This link joins shoulder and elbow of a small humanoid. One shape should serve both arms; 1,000 a year.

Datum: shoulder axis at the middle of its servo; x outward, y up, z along the axis.
- Shoulder hinge: a 19 mm horn with an 8.8 mm spigot and four 2 mm screws on a 14 mm circle faces one way at z 22.5. An 8.8 mm bush lies opposite. On the other arm the two change ends.
- The arm swings from 19° inward to 161° outward. A second servo, its middle 21.5 mm above the axis, stays still and fills x -27 to 8, y 12 to 31 and z ±19.5.
- Elbow servo's mount: its flat top lies at y -43.5, with M2 threads at x 1 and 17, z ±13.
- The hand turns on that servo about x -1, y -55.5, from 12° outward to 160° inward; its two sides lie at z ±22.5 to 24.
- Load: 0.1 kg at the hand's tip, 112 mm from the shoulder; 0.85 N m at stall; falls and ball hits.

The hinge asks for support on both sides of the servo and the elbow for a flat seat below it. A fork does both: two cheeks 45 mm apart and a web across their lower end, folded from one 1.5 mm sheet of 5052-H32. The cheeks pass 3 mm outside the second servo.

Both cheeks carry the same holes, a 9 mm eye and four of 2.2 mm, so horn and bush can change ends and one piece fits both arms. The eyes are reamed in line after folding, because a bend scatters more than a bush allows.

At stall each horn screw carries 850 / (4 x 7) = 30 N.

The web's outer face is the elbow's seat, with four 2.6 mm holes. From its outer edge a guard 18 mm high folds up between the cheeks and stiffens the web, which otherwise spans 42 mm with a free edge. With the arm 161° outward, its top inner edge stands at y 24.5 x sin 161° - 25.5 x cos 161° = 32.09, 1.1 mm above the second servo. A guard 19 mm high would leave only 0.14 mm there, and the folds scatter by more. Windows in cheeks, web and guard save mass at the end of the shoulder's lever.

The model, in CadQuery:

```python
"""Upper arm."""

import math
import cadquery as cq

T = 1.5  # the sheet
HEAVY = 2.0  # the sheet of the elbow servo's mount
FOLD = 2 * T  # from a fold's outer face back to where the flat ends
CLEAR_2 = 2.2
WIDE_2 = 2.6  # where a fold's scatter lies between a screw and its thread
SERVO_W = 19
SPAN = 22.5  # half the room between the cheeks
WEB = SPAN - T  # half the flat between their folds
EYE, EYE_BORE = 9, 9  # the cheek's radius round the axis, and its hole
HORN_CIRCLE = 14
SEAT_SCREWS_X, SEAT_SCREWS_Z = (2, 10, 18), 13  # x from the elbow servo's axis; this link uses the outer two
SEAT_GAP = 0.5  # keeps the screws' tips off the servo's side
SEAT_BACK = SERVO_W / 2 + SEAT_GAP + HEAVY
UPPER_ARM, ELBOW_IN = 55.5, 1
ARM_END = UPPER_ARM - SEAT_BACK
ARM_IN, ARM_OUT, ARM_GUARD = -2.5, 26, 15  # the guard's flat is short enough to clear the second servo at 161 degrees outward
ARM_CHEEK = [(-9, -9, 12), (ARM_IN, -33, 12), (ARM_IN, FOLD - ARM_END, 0), (ARM_OUT, FOLD - ARM_END, 0.8), (ARM_OUT, -25.5, 3)]  # below the eye
ARM_WINDOW = [(-0.8, -11.5, 2), (4, -31, 6), (4, -37, 2), (18.5, -37, 2), (18.5, -27, 4), (8.8, -7, 2)]
ARM_WEB_WINDOW = [(1, -9.5), (15, -6), (15, 6), (1, 9.5)]
ARM_GUARD_WINDOW = (36, 8)


def rounded(plate, corners):
    """Rounds a cheek-thick plate's upright edges at corners (x, y, radius)."""
    for x, y, radius in corners:
        if radius:
            plate = plate.edges(cq.NearestToPointSelector((x, y, SPAN + T / 2))).fillet(radius)
    return plate


def sector(hinge, long, start, end):
    """The part of a fold between two angles, centred along its hinge."""
    def at(radius, angle):
        return radius * math.cos(math.radians(angle)), radius * math.sin(math.radians(angle))

    mid = (start + end) / 2
    return (
        cq.Workplane(hinge)
        .moveTo(*at(T, start))
        .lineTo(*at(2 * T, start))
        .threePointArc(at(2 * T, mid), at(2 * T, end))
        .lineTo(*at(T, end))
        .threePointArc(at(T, mid), at(T, start))
        .close()
        .extrude(long / 2, both=True)
    )


def fold(hinge, long, slots=()):
    """A right-angled fold about the hinge plane's z. Slots (middle, length) run along the fold and ease it."""
    bend = sector(hinge, long, 0, 90)
    for z, length in slots:
        bend = bend.cut(sector(hinge, length, 22.5, 67.5).translate(hinge.zDir * z))
    return bend


edge = ARM_OUT - FOLD
half, middle = (edge - ARM_IN) / 2, (edge + ARM_IN) / 2

# The cheek, its straight sides tangent to the eye
x, y, _ = ARM_CHEEK[-1]
angle = math.atan2(y, x) + math.acos(EYE / math.hypot(x, y))
cheek = (
    cq.Workplane("XY", origin=(0, 0, SPAN))
    .moveTo(EYE * math.cos(angle), EYE * math.sin(angle))
    .threePointArc((0, EYE), (-EYE, 0))
    .polyline([(x, y) for x, y, _ in ARM_CHEEK], includeCurrent=True)
    .close()
    .extrude(T)
)
window = (
    cq.Workplane("XY", origin=(0, 0, SPAN))
    .polyline([(x, y) for x, y, _ in ARM_WINDOW])
    .close()
    .extrude(T)
)
cheek = (
    rounded(cheek, ARM_CHEEK)
    .cut(rounded(window, ARM_WINDOW))
    .faces(">Z")
    .workplane(origin=(0, 0, 0))
    .hole(EYE_BORE)
    .polarArray(HORN_CIRCLE / 2, 0, 360, 4)
    .hole(CLEAR_2)
)
cheek_hinge = cq.Plane((middle, FOLD - ARM_END, WEB), (0, -1, 0), (-1, 0, 0))
side = cheek.union(fold(cheek_hinge, 2 * half, slots=[(0, 8)]))

# The web between the cheeks
seat = cq.Workplane("XZ", origin=(0, -ARM_END, 0))
web_window = (
    seat.polyline(ARM_WEB_WINDOW)
    .close()
    .extrude(-T)
    .edges("|Y and <X")
    .fillet(2)
    .edges("|Y and >X")
    .fillet(3)
)
holes = [(x - ELBOW_IN, hand * SEAT_SCREWS_Z) for x in SEAT_SCREWS_X[::2] for hand in (-1, 1)]
web = (
    cq.Workplane("XZ", origin=(middle, -ARM_END, 0))
    .rect(2 * half, 2 * WEB)
    .extrude(-T)
    .cut(web_window)
    .cut(seat.pushPoints(holes).circle(WIDE_2 / 2).extrude(-T))
)

# The guard along the web's outer edge
guard_window = (
    cq.Workplane("YZ", origin=(ARM_OUT, FOLD - ARM_END + ARM_GUARD / 2 + 0.5, 0))
    .rect(ARM_GUARD_WINDOW[1], ARM_GUARD_WINDOW[0])
    .extrude(-T)
    .edges("|X")
    .fillet(2.5)
)
guard = (
    cq.Workplane("YZ", origin=(ARM_OUT, FOLD - ARM_END + ARM_GUARD / 2, 0))
    .rect(ARM_GUARD, 2 * WEB)
    .extrude(-T)
    .edges("|X and >Y")
    .fillet(1)
    .cut(guard_window)
)
guard_hinge = cq.Plane((edge, FOLD - ARM_END, 0), (0, -1, 0), (0, 0, 1))

arm = (
    web.union(side)
    .union(side.mirror("XY"))
    .union(fold(guard_hinge, 2 * WEB, slots=[(-9, 8), (9, 8)]))
    .union(guard)
)

result = arm
```
